- Job: the right half of a delivery robot's compartment door. It turns 50° about an upright axis.
- Datum: that axis and the floor (z = 0); x points to the robot's left.
- Foot: a curved rail, outer radius 213, z 435.5 to 447.5, 50° long, with M4 threads at z 441.5, ±7° and ±23°.
- Head: an arm's rim, radii 118 to 138.5, top at z 837, 48° long, with M4 threads at radius 131, ±7° and ±20°. Angles from the leaf's middle, 26° right of ahead.
- The outer face continues the left leaf's: radius 217 up to z 525, 209 at 620, 181 at 745, 153 at 816.
- The left leaf's edge: x 0.5 up to z 620 and from z 745, and 15.5 between z 635 and 727, with straight slopes between.
- The liner inside has radius 192 at z 620, 180 at 690, 162 at 750.
- Load: a person forces it with 22 N m about the axis.
- Indoors, visible. 1,000 a year.

A double-curved visible skin needed 1,000 times a year suits injection moulding, here in white ABS. The wall is 4 mm thick. The free meeting edge is the soft place, so a rib 2.2 mm thick runs behind it. It stands about 10 mm proud of the wall at mid-height, which still clears the liner, and fades out at both ends. It leans the way that the mould opens, 24° from square to the wall, so where they meet it is 2.3 mm wide, 57% of the wall's thickness. Over about 60% ABS tends to show a sink line on the visible face, and a rib 2.8 mm thick would be 2.9 mm wide there, or 73%.

The foot lies flat against the rail. Its four holes spread over 46°, so the leaf is held along nearly its whole width. A push high on the leaf also tilts it about its foot, and the wide spread lowers the force on each screw. At the head, a 4 mm flange turns inward over the arm and takes four more screws.

The holes point in five directions, which would need several slides in the mould. They are drilled in a jig instead, 5.8 mm wide for shoulders of 5.5 mm. The stepped edge keeps 1 mm sideways from the other leaf.

The model, in CadQuery:

```python
"""Right leaf. The door's axis stands at x 0, y -4, which is 4 mm ahead of the origin; z = 0 is the floor."""

import math
import cadquery as cq

DOOR_AXIS_Y = -4
LEAF_ROWS = [(525, 217), (620, 209), (745, 181), (816, 153), (842, 141)]  # z, radius
LEAF_SPAN = 52
JOG_X, JOG_Z = 15, (620, 635, 727, 745)
LEAF_WALL, LEAF_RIB_XS, LEAF_RIB_Z, LEAF_RIB_H, LEAF_RIB_T = 4, (23, -8), (552, 822), 12, 2.2  # a rib stiffens each meeting edge; its height counts from the middle of the wall
FLANGE_T, FLANGE_DEPTH, FLANGE_SPAN = 4, 20, 46  # the flange at a leaf's head runs along nearly its whole width
FLANGE_SCREW_R, FLANGE_SCREW_TURNS, FOOT_SCREW_TURNS = 131, (-20, -7, 7, 20), (-23, -7, 7, 23)  # screws in that flange and through the wall at its foot, from the leaf's middle
LOWER_ARM_Z, LOWER_ARM_T = (429.5, 447.5), 6  # left, right
RAIL_Z, RAIL_T = LOWER_ARM_Z[0] + LOWER_ARM_T, 12  # both leaves' rails lie between the levels of the arms
UPPER_ARM_Z, UPPER_ARM_T = (827, 833), 4
SHOULDERED = {3: (4, 7, 1.8, 3.5), 4: (5.5, 8.5, 2.4, 5)}  # shoulder screws: diameter of shoulder and head, height of the head, length of the thread
SHOULDER_PLAY = 0.3


def way(turn):
    """The level direction that points out of the robot at that turn."""
    return cq.Vector(math.sin(math.radians(turn)), -math.cos(math.radians(turn)), 0)


def between_rows(rows, at):
    """The sizes at that place, on the one smooth curve through all rows."""
    shares = [math.prod((at - other[0]) / (row[0] - other[0]) for other in rows if other is not row) for row in rows]
    return [sum(share * row[i] for share, row in zip(shares, rows)) for i in range(1, len(rows[0]))]


def levels(low, high, step):
    count = round((high - low) / step)
    return [low + (high - low) * k / count for k in range(count + 1)]


def shoulder_hole(size):
    return SHOULDERED[size][0] + SHOULDER_PLAY


def leaf_radius(z):
    return between_rows(LEAF_ROWS, z)[0]


def about_door(radius, turn, z=0.0):
    return cq.Vector(0, DOOR_AXIS_Y, z) + way(turn) * radius


def door_section(turn):
    """An upright workplane through the door's axis: x is the radius, y the height."""
    return cq.Workplane(cq.Plane((0, DOOR_AXIS_Y, 0), way(turn), way(turn - 90)))


def leaf_screws(side):
    """Where the screws' heads bear, and the way that they look: outward from the wall at the foot, and upward from the flange."""
    foot, head = [[side * (LEAF_SPAN / 2 + turn) for turn in turns] for turns in (FOOT_SCREW_TURNS, FLANGE_SCREW_TURNS)]
    return ([(about_door(LEAF_ROWS[0][1], turn, RAIL_Z + RAIL_T / 2), way(turn)) for turn in foot]
            + [(about_door(FLANGE_SCREW_R, turn, UPPER_ARM_Z[side < 0] + UPPER_ARM_T + FLANGE_T), cq.Vector(0, 0, 1)) for turn in head])


def leaf_rib(side):
    """It leans the way that the mould opens, and runs out into the wall at both ends."""
    inward, across = way(side * LEAF_SPAN / 2) * -1, way(side * LEAF_SPAN / 2 + 90)
    x, (low, high), sections = LEAF_RIB_XS[side < 0], LEAF_RIB_Z, []
    for z in levels(low, high, 18):
        root = cq.Vector(x, DOOR_AXIS_Y - math.sqrt((leaf_radius(z) - LEAF_WALL / 2) ** 2 - x ** 2), z)
        height = 1 + (LEAF_RIB_H - 1) * (1 - ((2 * z - low - high) / (high - low)) ** 4)
        corners = [(0, 1), (0, -1), (height, -1), (height, 1)]
        sections.append(cq.Wire.makePolygon(
            [root + inward * deep + across * (flank * (LEAF_RIB_T / 2 - deep * math.tan(math.radians(1.5)))) for deep, flank in corners],
            close=True,
        ))
    return cq.Workplane(obj=cq.Solid.makeLoft(sections))


def leaf_blank(side):
    foot, head = RAIL_Z, UPPER_ARM_Z[side < 0] + UPPER_ARM_T
    waist, radius = LEAF_ROWS[0]
    heights = [waist + (head + FLANGE_T - waist) * k / 8 for k in range(9)]
    first = -8 if side > 0 else -LEAF_SPAN
    outer = [(leaf_radius(z), z) for z in heights]
    inner = [(leaf_radius(z) - LEAF_WALL * math.hypot(1, leaf_radius(z + 0.5) - leaf_radius(z - 0.5)), z) for z in heights]
    wall = (
        door_section(first)
        .moveTo(radius - LEAF_WALL, foot)
        .lineTo(radius, foot)
        .lineTo(*outer[0])
        .spline(outer[1:], includeCurrent=True)
        .lineTo(*inner[-1])
        .spline(inner[-2::-1], includeCurrent=True)
        .close()
        .revolve(LEAF_SPAN + 8, (0, 0, 0), (0, 1, 0))
    )
    top = leaf_radius(head + FLANGE_T)
    flange = (
        door_section(side * LEAF_SPAN / 2 - FLANGE_SPAN / 2)
        .polyline([(top - FLANGE_DEPTH, head), (top, head), (top - 1, head + FLANGE_T), (top - FLANGE_DEPTH, head + FLANGE_T)])
        .close()
        .revolve(FLANGE_SPAN, (0, 0, 0), (0, 1, 0))
    )
    # the stepped seam
    seam = [(0, 400), (0, JOG_Z[0]), (JOG_X, JOG_Z[1]), (JOG_X, JOG_Z[2]), (0, JOG_Z[3]), (0, 860)]
    beyond = (
        cq.Workplane("XZ")
        .polyline([(x + side * 0.5, z) for x, z in seam] + [(-side * 60, 860), (-side * 60, 400)])
        .close()
        .extrude(250)
    )
    return wall.union(flange).cut(beyond).union(leaf_rib(side))


side = -1

drilled = leaf_blank(side)
for at, out in leaf_screws(side):
    drilled = drilled.cut(cq.Workplane(cq.Plane(at, normal=out)).cylinder(2 * FLANGE_T + 1, shoulder_hole(4) / 2))

result = drilled
```
